This panel is the face of a fan's controls. Datum: midway between the two dials, on the cabinet's face; x right, y up, depths rearward.

It fills a pocket 11 mm deep. Above, it continues the cabinet's arch, which runs from (±185, −1) to (0, 29.5) at the cabinet's seam, 32 mm deep, leans inward by 1 degree toward the face and ends there in a 3 mm rounding. The pocket's lower edge waves through (0, −23.5), (±96, −8) and (±173, −1.5), then rises toward (±190, 8.5) until it meets the arch. Its lower wall has an opening 12 mm wide at the middle, hidden 2 mm behind the face.

Screws of 2.9 × 9.5 mm come from behind through the 2 mm pocket floor at (±105, 7.5) and (±22, 17.5). Knobs 22.6 mm across turn at x = ±53; their skirts reach 6 mm deep, their shanks 9 mm. Each needs eight marks, 45 degrees apart. A rocker switch with an oval body of 22 × 14.5 mm snaps in at the datum, behind a 2 mm wall.

Mains switches lie behind the panel. It is handled daily and must look clean. Yearly need: 100,000.

Good looks and mains parts behind it point to flame-retardant ABS, injection moulded with a polished face. The skin is 2 mm thick, which is also what the rocker's catches need, and it leaves 0.2 mm to the pocket's waved edge.

Four bosses behind the face take the screws, so none shows. They are 6 mm across and cored, since a solid boss would leave a sink mark in the polish. Their walls are still 2 mm thick at the foot, as thick as the skin, where a polished face allows about 1.2 mm. So the core pins run 0.6 mm into the skin, and a groove 0.6 mm deep and 1.5 mm wide rings each foot. The largest ball that fits inside the plastic there is then 2.15 mm across, against 2.5 mm on a plain skin; a 1.2 mm wall on a plain skin would give 2.18 mm. The knob holes are 24.5 mm across, about 1 mm clear all round, and a thin collar behind each one deepens its edge to 3.8 mm.

The plastic enters at a small tab, 8 mm wide, behind the middle of the lower edge. Its scar then lies in the pocket's opening and not on a visible edge. Eight ticks, 0.3 mm deep, surround each dial. They are all alike and alone would not tell off from running, so figures 2.5 mm high are pad-printed on the face, in a dark two-part ink that stands daily handling. Clockwise, the speeds read 0 to 3, twice round since the switch repeats them within one turn, with 0 at the upper left and the lower right. The timer reads 0 at the top, then 10 to 60 minutes in tens and a sign for continuous running. Each figure stands beside its tick, since only 2 mm of face is left beyond the lowest one.

The model, in FreeCAD:

```python
"""Control panel. The origin lies on the fan's axis, 195.5 mm below the brief's datum, at the cabinet's face; z points forward."""

import FreeCAD as App
import Part
from FreeCAD import Vector
from math import atan2, radians, tan

WALL, RIB, DRAFT, RIB_DRAFT, PLAY = 2, 1.4, 1, 0.6, 0.2
SLOPE, RIB_SLOPE = tan(radians(DRAFT)), tan(radians(RIB_DRAFT))
SMALL = dict(pilot=2.3, boss=6)
WIDTH, TOP, SHOULDER, EDGE_R = 370, 225, 194.5, 3
SEAM = -32
WAVE = [(0, 172), (96, 187.5), (173, 194), (190, 204)]  # its lower edge, from the middle outward
POCKET = -11
GATE_TAB_W, GATE_TAB_END = 8, -5
PANEL_SCREWS = [(-105, 203), (-22, 213), (22, 213), (105, 203)]
GROOVE, GROOVE_D = 0.6, 9.2  # depth and outer diameter of the groove round each screw boss
CONTROL_Y = 195.5
KNOB_X = 53
KNOB_HOLE = 24.5
DIALS = [(-KNOB_X, CONTROL_Y), (KNOB_X, CONTROL_Y)]
KNOB_COLLAR = -3.8
TICKS = 8
TICK_R = 15.5
TICK_SIZE = (2.5, 0.8)
ROCKER_BODY = (22, 14.5)

# Radius of the cabinet's top, an arc through both shoulders
TOP_R = ((WIDTH / 2) ** 2 + (TOP - SHOULDER) ** 2) / (2 * (TOP - SHOULDER))


def post(places, d, root, tip, slope=RIB_SLOPE):
    """Drafted bosses or wells along z, d across at their tip."""
    length = abs(tip - root)
    return Part.makeCompound([
        Part.makeCone(
            d / 2 + length * slope, d / 2, length, Vector(x, y, root), Vector(0, 0, tip - root)
        )
        for x, y in places
    ])


def cored(places, d, mouth, floor):
    """Drafted holes along z, d across at their mouth."""
    return post(places, d - 2 * abs(floor - mouth) * RIB_SLOPE, mouth, floor)


def tray(inset=0):
    """The cabinet's arched top from the seam to its face, as a full disc."""
    height = -SEAM - inset
    radius = TOP_R - inset
    disc = Part.makeCone(radius, radius - height * SLOPE, height, Vector(0, TOP - TOP_R, SEAM))
    rim = max(disc.Edges, key=lambda e: e.CenterOfMass.z)
    return disc.makeFillet(EDGE_R - inset, [rim])


def pocket(play, floor):
    """The room above the panel's waved edge, raised by play."""
    middle, turn, end, out = [Vector(x, y + play, floor) for x, y in WAVE]

    def left(p):
        return Vector(-p.x, p.y, p.z)

    # Midpoint of the outer arc, which runs on tangentially from the middle one
    chord = end - turn
    rise = 2 * atan2(turn.y - middle.y, turn.x - middle.x)
    bulge = tan((rise - atan2(chord.y, chord.x)) / 2) / 2
    bend = (turn + end) * 0.5 + Vector(-chord.y, chord.x, 0) * bulge

    edges = [
        Part.Arc(left(turn), middle, turn).toShape(),
        Part.Arc(turn, bend, end).toShape(),
    ]
    edges += Part.makePolygon([
        end,
        out,
        Vector(out.x, TOP + 5, floor),
        Vector(-out.x, TOP + 5, floor),
        left(out),
        left(end),
    ]).Edges
    edges.append(Part.Arc(left(end), left(bend), left(turn)).toShape())
    height = 2 - floor
    return Part.Face(Part.Wire(edges)).extrude(Vector(0, -SLOPE * height, height))


panel = tray().cut(tray(WALL)).common(pocket(PLAY, POCKET))

# Gate tab behind the lower edge
length = -WALL - GATE_TAB_END
narrowing = length * RIB_SLOPE
tab = Part.makeWedge(
    -GATE_TAB_W / 2, 0, -RIB / 2, -RIB / 2 + narrowing, -GATE_TAB_W / 2 + narrowing,
    GATE_TAB_W / 2, length, RIB / 2, RIB / 2 - narrowing, GATE_TAB_W / 2 - narrowing,
)
tab.rotate(Vector(0, 0, 0), Vector(1, 0, 0), -90)
tab.translate(Vector(WAVE[0][0], WAVE[0][1] + RIB / 2, -WALL))
panel = panel.fuse(tab)

# Bosses for tapping screws; against sink marks, a groove and the core thin the skin at their foot
thinned = -WALL + GROOVE
panel = panel.cut(cored(PANEL_SCREWS, GROOVE_D, -WALL, thinned))
panel = panel.fuse(post(PANEL_SCREWS, SMALL["boss"], thinned, POCKET))
panel = panel.cut(cored(PANEL_SCREWS, SMALL["pilot"], POCKET, thinned))

# Knob collars and holes
panel = panel.fuse(post(DIALS, KNOB_HOLE + 2 * RIB, -WALL, KNOB_COLLAR))
panel = panel.cut(post(DIALS, KNOB_HOLE, KNOB_COLLAR, 0, SLOPE))

# Rocker opening
rocker = Part.Ellipse(Vector(0, CONTROL_Y, 0), ROCKER_BODY[0] / 2 + 0.1, ROCKER_BODY[1] / 2 + 0.1)
panel = panel.cut(Part.Face(Part.Wire(rocker.toShape())).extrude(Vector(0, 0, -WALL)))

# Ticks around the knobs; the figures beside them are printed
ticks = []
for x, y in DIALS:
    corner = Vector(x + TICK_R - TICK_SIZE[0] / 2, y - TICK_SIZE[1] / 2, -0.3)
    for i in range(TICKS):
        tick = Part.makeBox(TICK_SIZE[0], TICK_SIZE[1], 0.3, corner)
        tick.rotate(Vector(x, y, 0), Vector(0, 0, 1), i * 360 / TICKS)
        ticks.append(tick)
panel = panel.cut(Part.makeCompound(ticks))

result = panel.removeSplitter()
Part.show(result)
```
